A container's corner fitting, 162 mm across the vehicle and 178 mm along it, lands on this piece on top of a hollow wing. The centre of the hole in its underside is the datum; from there the fitting reaches about 102 mm toward the box's end and 89 mm outboard. The wing's top is 15 mm thick, and its two webs stand 150 mm either side of the datum along the vehicle. A 20 mm thick pawl comes up through the top, with its near face 158.5 mm from the datum toward the box's end. On two wings in three the top ends 170 mm from the datum on that side, so that it is only notched for the pawl and has nothing behind it. The pawl fills 90 mm across, from the datum inboard, and needs 50 mm more outboard to swing down. The piece must back the pawl when the box pushes it away with up to 50 kN. Guides begin 120 mm outboard of the datum. A fitting presses with 80 kN, and with twice that in a hard landing. Steel boxes scrape over it all day, outdoors; 480 are needed a year.

Scraping steel corners decide the material: wear plate of 450 HB, 20 mm thick, laser-cut and welded on with preheat.

The pad reaches 150 mm each way along the vehicle, so its edges lie over the webs and the load goes straight into them. If the pad alone spans the 300 mm, 80 kN gives about 280 MPa, and a hard landing 560. This steel yields at well over 1,000 MPa, and the wing's top helps. Across, it is 224.5 mm wide and ends 20 mm short of the guides.

Toward the box's end a tongue runs out to 230 mm. Its slot, 144 × 24.5 mm, lets the pawl rise and swing, with about 2 mm between the pawl and the far edge. Once the box leans on the pawl, it rests on the 49.5 mm bar beyond the slot. There 50 kN gives about 150 MPa. All outer corners are rounded by 15 or 20 mm.

The model, in CadQuery:

```python
"""Stop pad. Takes a corner fitting, and backs the pawl against the box's thrust.

x runs outboard from the vehicle's middle, so the datum lies at x = 1129.5 and y = 0; z = 0 is halfway through the plate.
"""

import cadquery as cq

WEB_T = 12
FITTING_X = 2259 / 2
PAD_W = 200
PAD_T = 20
NARROW = 340
WEB_INSET = 20
WEB_OFF = NARROW / 2 - WEB_INSET
PAWL_SEAT = WEB_OFF + WEB_T / 2
PAWL_SLOT, PAD_TONGUE = (1036, 1180, 24.5), (1005, 1194, 230)  # from x to x, and width or reach

(inner, tongue, reach), outer = PAD_TONGUE, FITTING_X + PAD_W / 2
start, end, width = PAWL_SLOT

# A plate with the datum at y = 0, +y toward the box's end and the pawl's slot on that side.
plate = (
    cq.Workplane("XY")
    .polyline([
        (inner, -WEB_OFF),
        (outer, -WEB_OFF),
        (outer, WEB_OFF),
        (tongue, WEB_OFF),
        (tongue, reach),
        (inner, reach),
    ])
    .close()
    .extrude(PAD_T / 2, both=True)
    .edges("|Z and (not (<Y or >Y))").fillet(15)
    .edges("|Z and (<Y or >Y)").fillet(20)
)

slot = (
    cq.Workplane("XY")
    .center((start + end) / 2, PAWL_SEAT + width / 2)
    .rect(end - start, width)
    .extrude(PAD_T / 2, both=True)
    .edges("|Z").fillet(2)
)

result = plate.cut(slot)
```
